This part sits under the head of a puzzle cube's axle. It limits how far a sprung face can lift, and it backs the dial that sets the spring. Heights are from the cube's middle.

1. Axle: 2.5 mm shank. The head's underside is at 25.2 mm, with two ears 5.6 mm long over all, 2.7 mm wide in the middle and 1.2 mm at the tips.
2. The face's guide tube, 4.8 mm across, rests with its end at 20.1 mm. It must stop after a lift of either 0.8 or 1.2 mm, as the player chooses.
3. The dial below has a 5.0 mm hole and two opposite teeth with 45° flanks, 4.1 to 5.3 mm from the axis. It needs six positions in steps of 0.2 mm, then starts again.
4. The spring pushes outward with 2.3 to 4.4 N at rest. In a hard pull the whole load reaches 29 N.
5. The top may reach 26.4 mm.
6. It must come off the ears without unscrewing the axle. Make 1.2 million a year.

Two lifts and a release can all come from the ears. The top has three slots at 60°: one right through for release, one 0.5 mm deep and one 0.9 mm deep. The player pushes the nut in, twists it, and the spring seats it again. The deeper notch lets the nut sit 0.4 mm further out, which is the difference between the two lifts.

A 4.8 mm sleeve reaches down to 20.9 mm and meets the guide tube after 0.8 mm. The dial turns on the same sleeve.

The underside carries two stairs of six V notches, 30° apart and 0.2 mm lower each time, so a full round of settings takes half a turn.

Acetal suits parts that click and slide on steel and ABS. In the shallower notch, the other two slots leave the ears about 3.7 mm² to press on, so 29 N gives 7.8 MPa. The body is a hexagon 10 mm across flats and 2.5 mm thick, for grip. All notches open along the mould's pull.

The part in FreeCAD (millimetres):

```python
"""Travel nut."""

import math

import FreeCAD as App
import Part
from FreeCAD import Vector

SIZE = 56
PLAY = 0.2  # between pieces that slide
SETTLE = 0.5  # in use the springs close the play and draw each centre in so far; it is drawn open
GUIDE_D = 4.8
GUIDE_END = 20.6
AXLE_D = 2.5
EAR_AT = 25.2
EAR_L = 5.6
EAR_W = 1.2
LIFTS, NUT_TURN, NUT_AF, NUT_T, NUT_TOP = (0.8, 1.2), 60, 10, 2.5, 25.7  # lifts of a settled centre
STEPS, STEP, SETTING, STAIR_TOP, STAIR_R = 6, 0.2, 2, 24.7, 3.8
TOOTH_H = 1.7


def ears(play=0):
    """Corners of the axle's head, which tapers to two ears."""
    long, tip, wide = (EAR_L + play) / 2, (EAR_W + play) / 2, (AXLE_D + PLAY + play) / 2
    return [(long, -tip), (long, tip), (0, wide), (-long, tip), (-long, -tip), (0, -wide)]


def prism(corners, along):
    """Solid swept from a flat outline."""
    return Part.Face(Part.makePolygon(corners + corners[:1])).extrude(along)


nut_r = NUT_AF / 2 / math.cos(math.pi / 6)
nut = prism(
    [
        Vector(nut_r * math.cos(k * math.pi / 3), nut_r * math.sin(k * math.pi / 3), NUT_TOP - NUT_T)
        for k in range(6)
    ],
    Vector(0, 0, NUT_T),
)
sleeve = Part.makeCylinder(  # sleeve that stops the lift
    GUIDE_D / 2, NUT_TOP - NUT_T - GUIDE_END, Vector(0, 0, GUIDE_END - SETTLE + LIFTS[0])
)
nut = nut.fuse(sleeve)
nut = nut.cut(Part.makeCylinder((AXLE_D + PLAY) / 2, SIZE))

for k, floor in enumerate((0, EAR_AT, EAR_AT + LIFTS[0] - LIFTS[1]), -1):  # release slot and two notches
    slot = prism([Vector(x, y, floor) for x, y in ears(PLAY)], Vector(0, 0, SIZE))
    nut = nut.cut(slot.rotated(Vector(0, 0, 0), Vector(0, 0, 1), 45 + k * NUT_TURN))

for k in range(2 * STEPS):  # two stairs of V notches for the dial's teeth
    top = STAIR_TOP - k % STEPS * STEP
    notch = prism(
        [
            Vector(STAIR_R, 0, top),
            Vector(STAIR_R, -TOOTH_H, top - TOOTH_H),
            Vector(STAIR_R, TOOTH_H, top - TOOTH_H),
        ],
        Vector(NUT_AF / 2, 0, 0),
    )
    nut = nut.cut(notch.rotated(Vector(0, 0, 0), Vector(0, 0, 1), (k - SETTING) * 180 / STEPS))

result = nut.removeSplitter()
Part.show(result)
```
